Job: carry the drive of a small toy gearbox out to a gear on each side of the body. A child slides the shaft in and pushes the gears on.

- The final gear inside has a through bore, hexagonal, 2.6 mm across flats.
- Each outer gear has the same hexagon as a blind bore. Measured from the body's centre plane, it opens at 11.2 mm and ends at 17.0 mm. Three ribs in its last 4 mm grip the shaft.
- The shaft passes a round hole of 3.5 mm in the gearbox.
- Torque: 22 mNm with the motor stalled, all of it on one side if the other runs free.
- Pushing a gear on takes about 30 N.
- The child handles the shaft loose: no sharp edges, no lead, no rust from damp hands.
- 100,000 a year.

The bores call for a hexagon, and drawn bar comes with its flats finished, so a saw cut is all the shaping needed. Bar of 2.5 mm across flats slides in the 2.6 mm bores and measures 2.9 mm over its corners, which passes the 3.5 mm hole.

Length is 34 mm, from one blind floor to the other. Each gear gets 5.8 mm of hexagon and stops on the shaft's end, so the child can feel when it is home.

Strength does not size it. Taken as a round bar of 2.5 mm, 22 mNm gives 16 × 22 / (π × 2.5³) = 7 MPa. The choice of steel turns on handling: free-cutting grades often contain lead, so I take plain S235 and accept a slower saw. Tumbling takes off the burrs and zinc plating keeps rust away.

The model, in CadQuery:

```python
"""Hex shaft."""

from math import cos, pi
import cadquery as cq

HEX_AF = 2.5
HEX_LENGTH = 34

result = (
    cq.Workplane("XY")
    .workplane(offset=-HEX_LENGTH / 2)
    .polygon(6, HEX_AF / cos(pi / 6))
    .extrude(HEX_LENGTH)
)
```
